- Turns the gripper of a picking robot and carries it; 100 a year.
- Datum: gripper face, z = 0, upward positive; mm.
- Gripper: four M4 screws on a 20 circle at 45°, a 3 dowel on the same circle at 0°, and an 8 pilot up to 3 long.
- Bearings: two 7901, bore 12, back to back, z = 7.5 to 19.5. A 2 mm spacer and an M12 × 1 lock nut, 4 high, preload them.
- The bearings' housing starts at z = 6 with a 21 opening.
- Drive: a clamping hub with an 8 bore, 9 long, starts at z = 26.
- A 3 mm gauge pin, parallel to the axis and 15 from it at 0°, must be able to fix the angle.
- Loads: 140 N sideways, 50 below the gripper face; 3.8 N·m of torque.
- Splashes; grippers are changed often.

Gripper face, bearing seats and drive end must run true to each other, so the spindle is turned in one piece. Alloy steel 42CrMo4 carries the loads on a thin shaft, and chrome protects it from splashes and gripper changes.

The flange is 30 mm across and 4 mm thick, with M4 threads right through. They come out beside the 15 mm shoulder, which sets the lower bearing and passes through the housing's opening with 3 mm to spare all round. The flange stays 2 mm below the housing.

The 12 mm journal carries bearings, spacer and thread. The side load bends it by 140 × 57.5 = 8,050 N·mm where it meets the shoulder: 47 MPa on 170 mm³. A relief of 10.4 mm under the spacer gives the thread its run-out.

The top is a stub of 7.98 mm, 8.8 mm long, for the clamping hub. It sees 38 MPa in torsion. A 3 mm notch in the flange's rim takes the gauge pin.

The model, in build123d:

```python
"""Tool spindle. Here z = 0 is 18 above the gripper face, which lies at z = -18; upward is positive."""

import math
from types import SimpleNamespace as Sizes
from build123d import *

WRIST_Z = 18  # this program's z = 0 above the gripper face
BEARINGS = {"698": (8, 19, 6), "6000": (10, 26, 8), "6902": (15, 28, 7), "7901": (12, 24, 6)}
LEAD_IN = 0.4
CUT = Mode.SUBTRACT


def polar(radius, angle):
    return radius * math.cos(math.radians(angle)), radius * math.sin(math.radians(angle))


def ring(diameter, count, start=0):
    return [polar(diameter / 2, start + 360 * k / count) for k in range(count)]


SPINDLE_D, SPINDLE_BORE, SPINDLE_BEARING_W = BEARINGS["7901"]
SPINDLE_BEARING_Z = -10.5
CIRCLIP_Z = SPINDLE_BEARING_Z + 2 * SPINDLE_BEARING_W
SPACER_D = 15
SPACER_L = 2
FLANGE_D, FLANGE_Z = 30, (-WRIST_Z, 4 - WRIST_Z)
TOOL_SCREWS, TOOL_DOWEL, TOOL_PILOT_D = ring(20, 4, 45), polar(10, 0), 8  # four M4, a 3 mm dowel
TOOL_GAUGE = (FLANGE_D / 2, 0)
TOOL_GAUGE_D = 3
STUB_D, STUB_L, CLAMP_PLAY = 8, 8.8, 0.02
STUB_HUB = Sizes(bore=STUB_D, end=21)
LOWER_CROSS_UP = 29


def chamfered(profile):
    """A turned profile of (diameter, z) or (diameter, z, chamfer), as plain (diameter, z) corners."""
    points = []
    for k, (d, z, *size) in enumerate(profile):
        for other in (profile[k - 1], profile[(k + 1) % len(profile)]) if size else ():
            share = size[0] / math.hypot((other[0] - d) / 2, other[1] - z)
            points.append((d + (other[0] - d) * share, z + (other[1] - z) * share))
        points += [] if size else [(d, z)]
    return points


def turn(profile, mode=Mode.ADD):
    with BuildSketch(Plane.XZ) as half:
        Polygon(*[(d / 2, z) for d, z in chamfered(profile)], align=None)
    revolve(half.sketch, Axis.Z, mode=mode)


def sleeve(bore, outside, z0, z1, chamfer_size=None):
    edge = (chamfer_size,) if chamfer_size else ()
    return [(bore, z0), (outside, z0, *edge), (outside, z1, *edge), (bore, z1)]


def rounds(diameter, z0, z1, at=((0, 0),), mode=Mode.ADD, plane=Plane.XY):
    with Locations(*[plane.location * Pos(x, y, (z0 + z1) / 2) for x, y in at]):
        Cylinder(diameter / 2, abs(z1 - z0), mode=mode)


def holes(diameter, z0, z1, at=((0, 0),), plane=Plane.XY):
    rounds(diameter, z0, z1, at, CUT, plane)


SPINDLE_TOP = LOWER_CROSS_UP - STUB_HUB.end
STUB_FIT_D = STUB_D - CLAMP_PLAY
SPINDLE_RELIEF = (10.4, CIRCLIP_Z + 0.5, CIRCLIP_Z + SPACER_L)  # run-out of the M12 x 1 thread
TOOL_SPINDLE = [(0, FLANGE_Z[0] + 3), (TOOL_PILOT_D, FLANGE_Z[0] + 3), (TOOL_PILOT_D, FLANGE_Z[0], LEAD_IN), (FLANGE_D, FLANGE_Z[0], 0.8), (FLANGE_D, FLANGE_Z[1], 0.3),
                (SPACER_D, FLANGE_Z[1]), (SPACER_D, SPINDLE_BEARING_Z), (SPINDLE_D, SPINDLE_BEARING_Z), (SPINDLE_D, SPINDLE_TOP, 0.5),
                (STUB_FIT_D, SPINDLE_TOP), (STUB_FIT_D, SPINDLE_TOP + STUB_L, LEAD_IN), (0, SPINDLE_TOP + STUB_L)]

with BuildPart() as spindle:
    turn(TOOL_SPINDLE)
    turn(sleeve(SPINDLE_RELIEF[0], SPACER_D, *SPINDLE_RELIEF[1:]), CUT)
    holes(4, *FLANGE_Z, TOOL_SCREWS)
    holes(3, *FLANGE_Z, [TOOL_DOWEL])
    holes(TOOL_GAUGE_D, *FLANGE_Z, [TOOL_GAUGE])

result = spindle.part
```
